A servo's output shaft needs an upper bearing in its ABS cover. The shaft's journal is 6.0 mm, in glass-filled nylon, and swings up to 100° each way. Take the top face of the gear on that shaft as zero. The cover's inner face is then at 0.65 and its outer face at 1.75, with a 7.67 mm bore between them. Nothing may stand above the outer face.

The bearing also limits the shaft's upward float, to 0.15 mm. Side load reaches 88 N for a few seconds at stall and is about 23 N for long periods. It goes in from inside, before the cover is fitted, and must not work out upward. Grease, damp air, 0 to 45 °C. 200,000 a year, at a price well below that of a ball bearing.

At 23 N on 6 x 1.4 mm, the bore less its lead-in, the bearing pressure is 2.7 MPa, and 10.5 MPa during a stall. A plain acetal bush can take that at such low speed. It costs far less than a ball bearing and spares the ABS from wear.

The body is 7.7 mm across, a press fit of 0.03 mm in the cover. A flange of 8.7 mm, 0.5 mm thick, stops against the inner face. It sets the depth when the bush is pressed in, keeps it from moving upward, and puts its lower face 0.15 mm above the gear as the thrust face.

The total height is 1.6 mm, so the top ends flush with the cover. A small chamfer there starts the bush in its seat.

The bore is moulded at 6.1 mm. Pressing closes it by about 0.02 mm, and in damp air the nylon journal swells by some 0.3%, which is another 0.02 mm. Of the 0.1 mm running play about 0.06 mm is left, so the shaft still turns freely.

The part in build123d (millimetres):

```python
"""Output bush, upright as fitted. Its origin lies in the flange's lower face, 0.15 above the gear's top face.

HIGH_TOP, HIGH_CEILING and WHEEL_Z are heights above the underside of the servo's case; the gear's top face is at 27.45 there.
"""

from build123d import *

HIGH_TOP = 29.2
HIGH_CEILING = 28.1
LEAD_IN = 0.2
CHAMFER = 0.1
RUNNING_PLAY = 0.1
OUTPUT_FLOAT = 0.15
WHEEL_Z = 23.95
WHEEL_FACE = 3.5
BUSH_D = 7.7
BUSH_FLANGE_D = 8.7
BUSH_Z = WHEEL_Z + WHEEL_FACE + OUTPUT_FLOAT
JOURNAL_D = 6
UP = (Align.CENTER, Align.CENTER, Align.MIN)
DOWN = (Align.CENTER, Align.CENTER, Align.MAX)


def top_edges(shape):
    return shape.edges().group_by(Axis.Z)[-1]


def bore(d, depth, lead_in=LEAD_IN):
    """The cutter for a hole that goes down from its origin, with a lead-in at the mouth."""
    with BuildPart() as cutter:
        Cylinder(d / 2, depth, align=DOWN)
        Cone(d / 2, d / 2 + lead_in, lead_in, align=DOWN)
    return cutter.part


flange_t, height = HIGH_CEILING - BUSH_Z, HIGH_TOP - BUSH_Z
with BuildPart() as bush:
    Cylinder(BUSH_D / 2, height, align=UP)
    chamfer(top_edges(bush), CHAMFER)
    Cylinder(BUSH_FLANGE_D / 2, flange_t, align=UP)
    with Locations(Location((0, 0, 0), (180, 0, 0))):
        add(bore(JOURNAL_D + RUNNING_PLAY, height), mode=Mode.SUBTRACT)

result = bush.part
```
